Under each rotor of a spraying drone, a flange closes the motor clamp's underside. On four of the six arms a spray boom hangs from it. 1,200 a year.

Datum: the clamp's flat underside, on the rotor's axis.
- Clamp: flat 36 mm wide and 90 long, with M4 threads at ±21 along and ±12 across, and a 12 mm hole in the centre.
- Above it the hole goes on through the arm's carbon tube, whose raw edge lies 5.5 to 7.9 mm up.
- A 6 mm hose comes down through the hole and must not chafe.
- Boom: about 0.3 kg, on an upright tube of 22 mm outside diameter that begins 3 mm below the datum.
- Vibration at 43 to 55 Hz, knocks from crops, spray chemicals.

The raw carbon edge is what would cut the hose, so a spigot goes up through the hole. It is 8 mm long, which just covers the edge all round. At 11.6 to 11.8 mm across it also centres the flange, and the hose runs in its 8.4 mm bore. With sharp ends to that bore, the hose would chafe on the upper one, where it turns down out of the arm. So both edges have a 1 mm radius; the spigot's 1.6 mm wall has room for it.

At this number a moulding in PA6-GF30 pays. I make it a cup instead of a block, to keep the walls even: a 3 mm floor against the clamp, and flared sides that end in a 73 x 46 rim 14 mm down. The flare is also the draft, and the mould parts at the rim.

The boom's tube stands on the floor in a socket 16 mm deep, with play for adhesive: 0.3 mm at its foot and, through the draft, 0.6 at its mouth. The socket's wall thins from 2.9 mm at its foot to 2.3 at its mouth, and a low rib on the floor ties it to the cup's ends. The rib is 61 mm long, so that it runs into the flared ends, which are 60 mm apart at its top. At 59 mm it would meet them only over the lower 1.9 mm of its 3 mm height, and leave a notch up to 0.6 mm wide above, which would need a feather edge in the mould. Four 4.5 mm holes in the floor take the screws, whose heads sit inside the cup.

The part in CadQuery (millimetres):

```python
"""Boom flange. A ribbed cup, open downward when fitted, with the drop tube's socket in its middle."""

import math
import cadquery as cq

CLAMP_FLAT = 18
FLANGE_SCREWS = [(x, y) for x in (-21, 21) for y in (-12, 12)]
FLANGE_HEIGHT = 14
FITTING_PLAY = 0.3
DROP_D = 22
HOSE_WAY = 12
CLEAR = {3: 3.4, 4: 4.5, 5: 5.5, 6: 6.6}


def rounded_rect(length, width, r):
    return cq.Sketch().rect(length, width).vertices().fillet(r)


def cone(r0, r1, z0, z1):
    """A cone on the z axis, of radius r0 at z0 and r1 at z1."""
    return cq.Workplane(obj=cq.Solid.makeCone(r0, r1, z1 - z0, cq.Vector(0, 0, z0), cq.Vector(0, 0, 1)))


def rounded_loft(lower, z0, upper, z1):
    return (
        cq.Workplane("XY")
        .placeSketch(
            lower.moved(cq.Location(cq.Vector(0, 0, z0))),
            upper.moved(cq.Location(cq.Vector(0, 0, z1))),
        )
        .loft()
    )


DRAFT = math.tan(math.radians(0.6))


def socket_core(d, start, end):
    """The bore for a tube of diameter d, opening upward with draft."""
    r = d / 2 + FITTING_PLAY / 2
    return cone(r, r + DRAFT * (end - start), start, end)


FLANGE_WALL, FLANGE_PILOT = 3, 8


def flange_body():
    rim = rounded_rect(73, 2 * CLAMP_FLAT + 10, 7)
    rim_z = FLANGE_HEIGHT - 1.5
    return (
        rounded_loft(rounded_rect(60, 2 * CLAMP_FLAT + 2, 5), 0, rim, rim_z)
        .union(cq.Workplane("XY").workplane(offset=rim_z).placeSketch(rim).extrude(1.5))
        .union(cone(HOSE_WAY / 2 - 0.2, HOSE_WAY / 2 - 0.1, -FLANGE_PILOT, 0))  # locates it, and shields the hose from the carbon's edge
    )


cavity = rounded_loft(
    rounded_rect(57, 2 * CLAMP_FLAT - 1, 4), FLANGE_WALL,
    rounded_rect(68, 2 * CLAMP_FLAT + 5, 5), FLANGE_HEIGHT,
)
socket = cone(DROP_D / 2 + 3, DROP_D / 2 + 2.6, FLANGE_WALL, FLANGE_WALL + FLANGE_HEIGHT + 2)
rib = (
    cq.Workplane("XY")
    .workplane(offset=FLANGE_WALL)
    .rect(61, 2.2)  # runs into the flared ends over its whole height
    .extrude(3, taper=2)
)
screws = cq.Workplane("XY").pushPoints(FLANGE_SCREWS).circle(CLEAR[4] / 2).extrude(FLANGE_WALL)

flange = (
    flange_body()
    .cut(cavity)
    .union(socket)
    .union(rib)
    .cut(socket_core(DROP_D, FLANGE_WALL, FLANGE_HEIGHT + 5))
    .cut(cone(4.2, 4.4, -FLANGE_PILOT, FLANGE_WALL + 3))
    .edges("%CIRCLE")
    .filter(lambda e: 4.1 < e.radius() < 4.5)
    .fillet(1)  # both ends of the bore, so that the hose doesn't chafe
    .cut(screws)
)

result = flange
```
